Two ball bearings on the 15 mm shaft of a drone's rotor motor need their inner rings held apart. The facing ends of the rings are 14 mm apart, and their shoulders measure 20.4 mm and 21.4 mm across. An M6 screw in the shaft's end clamps the whole stack with about 8 kN, and everything in it turns together at up to 3,600 rpm inside a fixed 32 mm bore. The motor works outdoors, with no seals beyond the bearings' own. Production takes 300 a year.

Length and squareness matter here, because the spacer sets the distance between the bearings. A plain ring turned from bar, parted off and faced to 14 mm gives both.

The outside is 19 mm, so the ring presses only on the inner rings, inside the smaller 20.4 mm shoulder, and stays well clear of the fixed bore. The inside is 15.1 mm, which slides over the shaft without play that would matter to balance.

That leaves 104 mm² of section. The 8 kN clamp loads it with 77 MPa, which stainless steel 303 carries without yielding. It turns easily and needs no coating that could change the length or flake into a bearing.

The part in CadQuery (millimetres):

```python
"""Bearing spacer."""

import cadquery as cq

SHAFT_D = 15
LOW_BEARING = (32, 9, 20.4)
LOW_BEARING_Z = 35
TOP_BEARING_Z = 58
SPACER_D, SPACER_BORE = 19, SHAFT_D + 0.1
SPACER_Z = LOW_BEARING_Z + LOW_BEARING[1]
bore = SPACER_BORE
d = SPACER_D
height = TOP_BEARING_Z - SPACER_Z

ring = cq.Workplane("XY").circle(d / 2).circle(bore / 2).extrude(height)

result = ring
```
